Each side of a welding robot's wrist fork is open and needs a lid against spatter, dust and knocks: two per robot, 600 a year. The flat rim to be covered is 122 mm high with a full round nose about the wrist axis, and ends 210 mm behind that axis in 30 mm corners. Its M4 threads lie, measured back from the axis and up or down from the middle, at -39.2/±39.2, 42/±55.5, 122/±55.5 and 197.3/±48.3 mm, and a gasket squeezed to 0.85 mm goes between. On one side a belt drive stands 10.5 mm out of the rim's plane, on the other cables move; the lid may stand out by 20 mm at most.

The rim and its screws are symmetrical about the middle line, so one symmetrical lid fits both sides, and one pattern serves all 600. Moulded plastic would be lighter but spatter burns into it; sheet metal would need a press tool for the dome. I cast it in A356 on one sand core.

The dome is 16.5 mm high with a 4 mm roof. With the gasket, that leaves 13.35 mm inside, 2.8 more than the belt drive needs, and the lid stands out 17.4 mm. The sides curve in toward the top, so knocks glance off, and the pattern draws easily. The core's sides lean by 10°.

The rim is faced flat for the gasket. Each screw head sits in an 8 mm wide notch, 7 mm above the rim, which runs out to the edge: dirt doesn't collect in it, and the head stays below the dome's top. The lid is tumbled and painted.

CAD program (FreeCAD, mm):

```python
"""Fork cover."""

import math
import FreeCAD as App
import Part
from FreeCAD import Vector

STOCK = 3
CLEARANCE = {3: 3.4, 4: 4.5, 5: 5.5, 6: 6.6, 8: 9, 10: 11, 16: 18}
FORK_R = 61
FORK_WALL = 10
COVER_BACK, COVER_CORNER, COVER_DEPTH, COVER_WALL, COVER_SCREW_SEAT, COVER_NOTCH = 210, 30, 16.5, 4, 7, 7.94
UP = Vector(0, 0, 1)


def at_z(z, points):
    """The outline in (x, y) at z, through square corners (x, y, corner radius)."""
    turns = []
    for before, here, after in zip([points[-1], *points], points, [*points[1:], points[0]]):
        corner, radius = Vector(here[0], here[1], z), here[2]
        back = (Vector(before[0], before[1], z) - corner).normalize()
        on = (Vector(after[0], after[1], z) - corner).normalize()
        middle = corner + (back + on) * (radius * (1 - 1 / math.sqrt(2)))
        turns.append([corner + back * radius, middle, corner + on * radius])
    edges = []
    for turn, following in zip(turns, [*turns[1:], turns[0]]):
        edges.append(Part.Arc(*turn).toShape())
        edges.append(Part.LineSegment(turn[-1], following[0]).toShape())
    return Part.Wire(edges)


COVER_LINE = FORK_R - FORK_WALL / 2 - 0.5
COVER_NOSE, COVER_HEEL = COVER_LINE / math.sqrt(2), (COVER_CORNER - FORK_R + COVER_LINE) / math.sqrt(2) - COVER_CORNER
COVER_HOLES = [(u, v) for u, w in ((-COVER_NOSE, COVER_NOSE), (42, COVER_LINE), (122, COVER_LINE), (COVER_BACK + COVER_HEEL, FORK_R + COVER_HEEL)) for v in (w, -w)]


def prong_outline(inset=0, rake=1):
    """The fork from the side, in (x, y): x runs back from the wrist axis, y up or down from the middle line."""
    r, back, corner = FORK_R - inset, COVER_BACK - rake * inset, COVER_CORNER - inset
    return [(-r, -r, r), (back, -r, corner), (back, r, corner), (-r, r, r)]


def fork_cover_outline(inset):
    return [(x, y, radius - 0.01) for x, y, radius in prong_outline(inset, 1.6)]


def cover_outside(section, depth):
    """A cover's dome: section(inset) gives its outline; the rim lies on z = 0, with stock below."""
    wires = [at_z(z, section(inset)) for z, inset in ((-STOCK, 0), (0.3 * depth, 0.5), (0.65 * depth, 2), (0.9 * depth, 5.5), (depth, 10))]
    return Part.makeLoft(wires, True, False, False, 8)


def cover_room(section, depth):
    """The hollow under the dome, with walls that lean in by 10 degrees."""
    top = depth - COVER_WALL
    lean = (top + STOCK) * math.tan(math.radians(10))
    low = section(FORK_WALL - 0.5)
    high = [(x - math.copysign(lean, x), y - math.copysign(lean, y), radius - lean) for x, y, radius in low]
    return Part.makeLoft([at_z(-STOCK, low), at_z(top, high)], True, True)


def cover_holes(spots):
    depth = COVER_SCREW_SEAT + 1
    return [Part.makeCylinder(CLEARANCE[4] / 2, depth, Vector(x, y, COVER_SCREW_SEAT - depth)) for x, y in spots]


def cover_notches(section, spots, depth):
    """The seats of the screws' heads; each opens along its x toward the rim."""
    rim = at_z(0, section(0))
    half, reach = COVER_NOTCH / 2, 2 * COVER_NOTCH
    arc = Part.Arc(Vector(0, half, 0), Vector(-half, 0, 0), Vector(0, -half, 0)).toShape()
    sides = Part.makePolygon([Vector(0, -half, 0), Vector(reach, -half, 0), Vector(reach, half, 0), Vector(0, half, 0)])
    notch = Part.Face(Part.Wire([arc, *sides.Edges])).extrude(UP * depth)
    notches = []
    for x, y in spots:
        nearest = rim.distToShape(Part.Vertex(x, y, 0))[1][0][0]
        angle = math.degrees(math.atan2(nearest.y - y, nearest.x - x))
        place = App.Placement(Vector(x, y, COVER_SCREW_SEAT), App.Rotation(UP, angle))
        notches.append(notch.transformed(place.toMatrix()))
    return notches


def dished_cover(section, depth, spots):
    cover = cover_outside(section, depth).cut(cover_room(section, depth))
    cover = cover.cut(Part.makeBox(640, 640, 2 * STOCK, Vector(-320, -320, -2 * STOCK)))
    for tool in cover_notches(section, spots, depth) + cover_holes(spots):
        cover = cover.cut(tool)
    return cover


result = dished_cover(fork_cover_outline, COVER_DEPTH, COVER_HOLES)
Part.show(result)
```
